Each hinge of a folding rack screen grips the lid near its middle, where there is only thin sheet. A stiff member has to lead the torque, up to 9 N m about the hinge axis, out to the lid's side wall. From the lid's centre line and front edge: the hinge leaf's front face is 297.5 mm back, with M4 threads 84 and 96 out at mid-height. The side wall's inner face is 215.7 out, with screws 283 and 294 back at mid-height. The lid's two skins are 13.0 mm apart inside. One has M3 screws 120 and 198 out, 288.5 back; the other has one 163 out, 292.5 back. The display ends 278.3 back. The lid's cover is lowered over this part during assembly. There are two per console, left and right, so 6,000 a year.

The member is loaded in torsion, so a solid bar suits it better than folded sheet. I use 6063-T6 aluminium extrusion, 18 x 13 mm: 13 fills the gap between the skins, and 18 leaves 1.2 mm to the display. In the full section 9 N m gives about 13 MPa of shear, which leaves ample margin for the cross holes.

The bar is sawn 136.7 mm long, from 79 mm out to the side wall. Two countersunk M4 screws pass through its width into the hinge leaf. M3 threads take the screws of both skins and of the side wall.

The skin threads go right through and the other holes lie at mid-height, so the same bar turned over serves the other side. Both long edges of the outer end have 1.5 mm chamfers, which guide the cover's wall past it whichever way up it lies.

The part in OpenSCAD (millimetres):

```openscad
/*
Lid beam. Leads a hinge's torque from near the lid's middle out to the cover's side wall, and joins both skins.

x runs out from the lid's centre line. y runs back from the bar's middle, 288.5 behind the lid's front edge; z = 0 is mid-height between the skins.
*/

$fn = 96;
eps = 0.01;

HEIGHT = 42.9;
SHEET = 1;
UNDER = HEIGHT - SHEET; // inner face of the lid's cover
SINK = [4.5, 6.4]; // M4: clearance hole, flat head
LID_X = 216.7;
LID_Z = 27.9;
BED = LID_Z + SHEET; // inner face of the bezel, the lid's other skin
BEAM_POST = [163, 292.5];
HINGE_X = 79;
// section, middle and lead-in of the lid's beams
BEAM = [18, UNDER - BED];
BEAM_Y = 288.5;
BEAM_LEAD = 1.5;
BEAM_SCREWS = [[120, BEAM_Y], [198, BEAM_Y]];
BEAM_END_SCREWS = [BEAM_Y - 5.5, BEAM_Y + 5.5];
LEAF_SCREWS = [84, 96];

end = LID_X - SHEET;
wide = BEAM[0];
high = BEAM[1];

// Hole that runs up from z = 0
module hole(d, depth) {
    translate([0, 0, -eps])
        cylinder(d = d, h = depth + eps);
}

// Through hole with a 90 degree countersink at z = 0
module csk_hole(d, head, depth) {
    hole(d, depth + eps);
    translate([0, 0, -eps])
        cylinder(r1 = head / 2 + eps, r2 = 0, h = head / 2 + eps);
}

module bar() {
    rotate([90, 0, 0])
        linear_extrude(wide, center = true)
            polygon([
                [HINGE_X, -high / 2],
                [end - BEAM_LEAD, -high / 2],
                [end, -high / 2 + BEAM_LEAD],
                [end, high / 2 - BEAM_LEAD],
                [end - BEAM_LEAD, high / 2],
                [HINGE_X, high / 2]
            ]);
}

module beam() {
    difference() {
        bar();

        for (p = concat(BEAM_SCREWS, [BEAM_POST]))
            translate([p[0], p[1] - BEAM_Y, -high / 2])
                hole(3, high + eps);

        for (y = BEAM_END_SCREWS)
            translate([end, y - BEAM_Y, 0])
                rotate([0, -90, 0]) {
                    hole(3, 7);
                    hole(2.5, 8);
                }

        for (x = LEAF_SCREWS)
            translate([x, -wide / 2, 0])
                rotate([-90, 0, 0])
                    csk_hole(SINK[0], SINK[1], wide);
    }
}

beam();
```
